Design the joint that holds a 20 mm wide eye on a 10 mm pin to the face of a flat bar 40 mm wide and 20 mm thick. It serves three places in a powered wheelchair, fifteen pieces a year. The pin lies along the bar, 30 mm from its face. The bar has two 6.6 mm holes through it, 18 mm apart across its width, centred under the pin. The eye's end has a radius of up to 13 mm. Loads reach 4.5 kN towards the bar and 3.5 kN away from it, and in one place the 3.5 kN swings to nearly 80° off square.

A fork holds the pin on both sides of the eye. I mill it from a 6061-T6 block and ream both pin bores in line while the block is solid; the slot comes last, so the bores stay aligned.

The fork is 36 mm wide with a 20.6 mm slot, which gives the eye 0.6 mm of play and leaves two 7.7 mm cheeks. Pin pressure is 4,500 / (2 x 7.7 x 10) = 29 MPa. The base is 14 mm thick: the slot's floor then clears the largest eye by 3 mm.

Two M6 threads run right through the base, so screws come from behind the bar and the fork needs no flanges. The swung load is the hard one. Its 3.5 kN x 30 mm tips the 30 mm long base about its edge and puts about 4.1 kN on the far screw, which an M6 carries.

The part in build123d (millimetres):

```python
"""Clevis."""

import math
from build123d import *

def toward(point, length, angle):
    """The place that lies length away from point, at an angle from +x toward +z."""
    return point[0] + length * math.cos(math.radians(angle)), point[1] + length * math.sin(math.radians(angle))


def bearing_to(a, b):
    return math.degrees(math.atan2(b[1] - a[1], b[0] - a[0]))


def either_side(point, pitch, angle):
    return [toward(point, way * pitch / 2, angle) for way in (-1, 1)]


PLATE = 10
LEAD_IN = 0.5
EYE_D = 10
EYE_WIDTH = 20
CLEVIS_WIDTH, CLEVIS_HEIGHT, CLEVIS_REACH, CLEVIS_BASE, CLEVIS_NOSE, CLEVIS_PITCH = 36, 30, 30, 14, 11, 18
CLEVIS_GAP = EYE_WIDTH + 0.6
UP = (Align.CENTER, Align.CENTER, Align.MIN)
DOWN = (Align.CENTER, Align.CENTER, Align.MAX)


def boss(centre, radius):
    """A round end for outline(), concentric with a hole."""
    return centre[0], centre[1], radius, True


def outline(corners):
    """A face through corners, counter-clockwise: (x, y), (x, y, fillet radius) or boss()."""
    radii = [c[2] if len(c) == 4 else 0 for c in corners]
    runs = []
    for a, ra, b, rb in zip(corners, radii, corners[1:] + corners[:1], radii[1:] + radii[:1]):
        normal = bearing_to(a, b) - math.degrees(math.acos((ra - rb) / math.dist(a[:2], b[:2])))
        runs.append([toward(a, ra, normal), toward(b, rb, normal), normal + 90])
    for corner, before, after in zip(corners, runs[-1:] + runs, runs):
        if len(corner) == 3:
            cut = corner[2] * abs(math.tan(math.radians(after[2] - before[2]) / 2))
            before[1], after[0] = toward(corner, -cut, before[2]), toward(corner, cut, after[2])
    edges = []
    for (start, end, way), following in zip(runs, runs[1:] + runs[:1]):
        edges.append(Edge.make_line(start, end))
        if math.dist(end, following[0]) > 1e-6:
            edges.append(Edge.make_tangent_arc(end, toward((0, 0), 1, way), following[0]))
    return Face(Wire(edges))


def holes(face, places, diameter, depth=None):
    """Plain holes into a face, through if no depth is given."""
    with Locations(face), Locations(*places):
        if depth:
            Cylinder(diameter / 2, depth, align=DOWN, mode=Mode.SUBTRACT)
        else:
            Hole(diameter / 2)


def bores(face, places, diameter, length=PLATE):
    """H7 holes through that length, with a lead-in at each end."""
    with Locations(face), Locations(*places), Locations(Location(), Location((0, 0, -length), (180, 0, 0))):
        CounterSinkHole(diameter / 2, diameter / 2 + LEAD_IN, counter_sink_angle=90)


def fork(height, reach, base):
    """An actuator fork: base on z = 0, pin along y at reach."""
    with BuildSketch(Plane.XZ) as side:
        add(outline([(-height / 2, 0), (height / 2, 0), (height / 2, base, 10), boss((0, reach), CLEVIS_NOSE), (-height / 2, base, 10)]))
    extrude(side.sketch, CLEVIS_WIDTH / 2, both=True)
    with Locations((0, 0, reach - CLEVIS_REACH + CLEVIS_BASE)):
        Box(height, CLEVIS_GAP, reach, align=UP, mode=Mode.SUBTRACT)
    bores(Plane.XZ.offset(CLEVIS_WIDTH / 2), [(0, reach)], EYE_D, CLEVIS_WIDTH)


CLEVIS_HOLES = either_side((0, 0), CLEVIS_PITCH, 0)

with BuildPart() as clevis:
    fork(CLEVIS_HEIGHT, CLEVIS_REACH, CLEVIS_BASE)
    holes(Plane.XY.offset(CLEVIS_BASE), CLEVIS_HOLES, 6, CLEVIS_BASE)

result = clevis.part
```
